- Removable panel in the right side of an etching machine. It closes the pump bay and lets a hand reach the rinse tank's drain valve while it is on.
- y from the cabinet's front face, z from the bench.
- Opening in the 10 mm wall: y 49–341, z 59–361, corner radius 5 mm. The panel lies flush with the wall on both faces.
- Two hooks on its inner face reach behind the sill; with them it is hung and swung shut.
- Behind the upper corners, tabs have M5 threads at y 62 and 328, z 348.
- The valve's handle is 60 mm long and turns about y 152, z 334, some 35 mm behind the panel.
- Splashes of water and ferric chloride; no load but its own weight.
- 60 a year.

The panel fills a hole in a wall and has a hole of its own for the hand. It is routed from 10 mm PVC sheet, as thick as the wall, so both faces come flush. PVC stands the splashes and lets the hooks be cemented on.

At 290 × 300 mm with 4 mm corners it leaves a 1 mm gap all round, enough to swing it in on its hooks.

The window is 105 mm wide and 95 mm high, from y 90 to 195 and z 230 to 325. It takes a hand, and sideways it spans the handle's whole swing, y 122 to 182. The handle's axis lies 9 mm above the window's upper edge, so the fingers reach up to it from below. The same edge gives a hold when the panel is taken off.

Since the hooks hold the foot, two screws at the top are enough. Their holes are 5.5 mm, which gives the M5 screws some play to find the tabs.

The part in FreeCAD (millimetres):

```python
"""Right panel, drawn lying on its inner face: x here is the cabinet's y, and y is its height z."""

import FreeCAD as App
import Part
from FreeCAD import Vector

WALL = 10
CORNER = 3
CLEARANCE = {3: 3.4, 4: 4.5, 5: 5.5, 6: 6.6, 8: 8.5}
PANEL_Y = (50, 340)
PANEL_Z0 = 60
RIGHT_PANEL_Z1 = 360
PANEL_R = 4
RIGHT_WINDOW = (90, 195, 230, 325)
SCREW_IN = 12  # corner screws, from the edges


def span(u0, u1, v0, v1, r):
    """A plate between four edges, with rounded corners."""
    plate = Part.makeBox(u1 - u0, v1 - v0, WALL, Vector(u0, v0, 0))
    corners = [e for e in plate.Edges if e.BoundBox.ZLength > WALL / 2]
    return plate.makeFillet(r, corners)


def holes(d, *places):
    """Round holes through the plate."""
    return [Part.makeCylinder(d / 2, WALL, Vector(u, v, 0)) for u, v in places]


def corner_screws(u0, u1, top):
    return [(u0 + SCREW_IN, top - SCREW_IN), (u1 - SCREW_IN, top - SCREW_IN)]


def service_panel(top, window):
    plate = span(*PANEL_Y, PANEL_Z0, top, PANEL_R)
    plate = plate.cut(span(*window, CORNER))  # a hand reaches the drain valve here
    return plate.cut(holes(CLEARANCE[5], *corner_screws(*PANEL_Y, top)))


panel = service_panel(RIGHT_PANEL_Z1, RIGHT_WINDOW)

result = panel
Part.show(result)
```
